- Hangs a robot's hollow chest shell on its shoulder block and centres it there.
- Datum: the block's top face, on the neck's axis; x left, y rear.
- Block: sides at x = ±40, y = -24 and 34. M5 threads at (±29, -18) and (±19, 28).
- These must stay reachable from above: M6 cap screws at (±31, 21) and (±7.5, 21), and 6 mm dowels at (±20, 0).
- Chest: a 104 mm round opening in a flat 3 mm top, whose underside is 12 mm above the block.
- The head's neck, 96 mm across, stands inside the opening. The M5 screws go down through it.
- A cable leaves the neck by a 16 mm hole at (0, -32).
- The chest is lowered on without sight of the block.
- Load: a 75 N push on the chest.
- Yearly need: 100.

One piece has to be a cup for the neck, a flange for the chest and a locator for the block. Printed in PA12 powder it needs no tool, which suits 100 a year, and the holes come free.

The floor is 3 mm thick. The neck's screws clamp it to the block, so the chest needs no screws of its own. The 2.5 mm wall leaves 1.35 mm round the neck and fits the chest's opening with a 0.15 mm glue gap. Outside it, a flange reaches 14 mm under the chest's top and gives about 5,100 mm² of glue area.

Six pegs, 3 mm long, straddle the block. They taper from 6 to 4 mm, so the gap is 1.3 mm at the tip for finding the block and 0.3 mm at the root for centring. One peg alone would take 75 N at 2.7 MPa in shear.

Holes of 11 mm let the clamp screws and dowels pass.

The model, in CadQuery:

```python
"""Collar. A cup that is glued under the torso's top, with its rim in the neck opening. The neck screws clamp its floor on the shoulder block."""

import cadquery as cq

SIDES = (1, -1)  # left, right
CLEAR = {3: 3.4, 4: 4.5, 5: 5.5, 6: 6.6, 8: 9}  # clearance holes, ISO 273
GLUE = 0.15  # bond line
BLOCK_L = 80
BLOCK_FRONT = 24
BLOCK_REAR = 34
BLOCK_OVER = 23
BLOCK_HOLES = [(side * x, y) for x, y in ((29, -18), (19, 28)) for side in SIDES]
CLAMP_HOLES, CLAMP_SINK = [(x, 21) for x in (-31, -7.5, 7.5, 31)], (11, 6.5)
DOWEL_X = 20
DOWELS = [(0, 0), (DOWEL_X, 0), (-DOWEL_X, 0)]  # the middle one is in the block before the collar goes on, and needs no hole
WALL = 3
NECK_GAP = 4
TORSO_TOP = 920
NECK_R, NECK_L = 48, 55
COLLAR_WALL, COLLAR_LAP = 2.5, 14
PEG_R, PEG_TIP_R, PEG_L, PEG_OUT = 3, 2, 3, 3.3  # tapered pegs under the collar, so far outside the shoulder block's sides
COLLAR_PEGS = [(side * x, y) for x, y in ((BLOCK_L / 2 + PEG_OUT, 0), (BLOCK_L / 4, -BLOCK_FRONT - PEG_OUT), (BLOCK_L / 4, BLOCK_REAR + PEG_OUT)) for side in SIDES]
EYE_CABLE = (-32, 16)
SHOULDER_Z = 882
BLOCK_TOP = SHOULDER_Z + BLOCK_OVER

radius, under = NECK_R + NECK_GAP - GLUE, TORSO_TOP - WALL - BLOCK_TOP
flange = cq.Workplane("XY").workplane(offset=under - WALL).circle(radius + COLLAR_LAP).extrude(WALL)
bore = cq.Workplane("XY").workplane(offset=WALL).circle(radius - COLLAR_WALL).extrude(NECK_L)
collar = (
    cq.Workplane("XY")
    .circle(radius)
    .extrude(under + WALL - 1)
    .edges("%CIRCLE")
    .chamfer(0.8)
    .union(flange)
    .cut(bore)
)
for spots, d in ((BLOCK_HOLES, CLEAR[5]), (CLAMP_HOLES, CLAMP_SINK[0]), (DOWELS[1:], CLAMP_SINK[0]), ([(0, EYE_CABLE[0])], EYE_CABLE[1])):
    collar = collar.cut(cq.Workplane("XY").pushPoints(spots).circle(d / 2).extrude(WALL))

# they centre the torso on the block
peg = cq.Solid.makeCone(PEG_R, PEG_TIP_R, PEG_L, dir=cq.Vector(0, 0, -1))
collar = collar.union(cq.Workplane("XY").pushPoints(COLLAR_PEGS).eachpoint(peg))

result = collar
```
